- The lower cross member of a wheelchair's footrest, hanging from two legs and carrying both footplates.
- Datum: middle of the cross member's axis.
- Legs: solid 20 mm bars, 400 mm apart. Each has a 30 mm collar whose lower face is 127 mm above the datum, and runs on 35 mm below that face.
- Footplates: four steel ribs, 4.76 mm thick, standing across the member at 19 and 127 mm on each side.
- Load: a rider of 100 kg stands on one footplate; 1,000 N, shared by its two ribs.
- Knocks from stones; mud and rain.
- Yearly need: 50.

One bent tube makes both corners without a joint at the lowest and most exposed part of the footrest. I use S355 tube, 25 × 2 mm: its 21 mm bore slips over the 20 mm legs, and its ends butt against the collars, where they are welded.

The bend radius is 55 mm. The bottom then stays straight for 145 mm each side of the middle, so all four ribs stand on straight tube. Each upright keeps 72 mm of straight, enough for the leg's 35 mm.

For strength I take the tube as simply supported at the legs. With 500 N at 19 and at 127 mm, the near leg carries 683 N, and the bending moment peaks at the inner rib: 683 × 181 - 500 × 108 = 69.5 N m. On 770 mm³ that is 90 MPa, against a yield of 355.

The model, in CadQuery:

```python
"""Foot bow."""

import cadquery as cq

FRAME_X = 200
TUBE_D = 25
TUBE_WALL = 2
COLLAR_AT = 350
BOW_DROP, BOW_BEND_R = 477, 55

top = BOW_DROP - COLLAR_AT
radius = BOW_BEND_R
d = TUBE_D
wall = TUBE_WALL

path = (
    cq.Workplane("XY")
    .moveTo(-FRAME_X, top)
    .lineTo(-FRAME_X, radius)
    .tangentArcPoint((-FRAME_X + radius, 0), relative=False)
    .lineTo(FRAME_X - radius, 0)
    .tangentArcPoint((FRAME_X, radius), relative=False)
    .lineTo(FRAME_X, top)
)

result = (
    cq.Workplane("XZ", origin=(-FRAME_X, top, 0))
    .circle(d / 2)
    .circle(d / 2 - wall)
    .sweep(path)
)
```
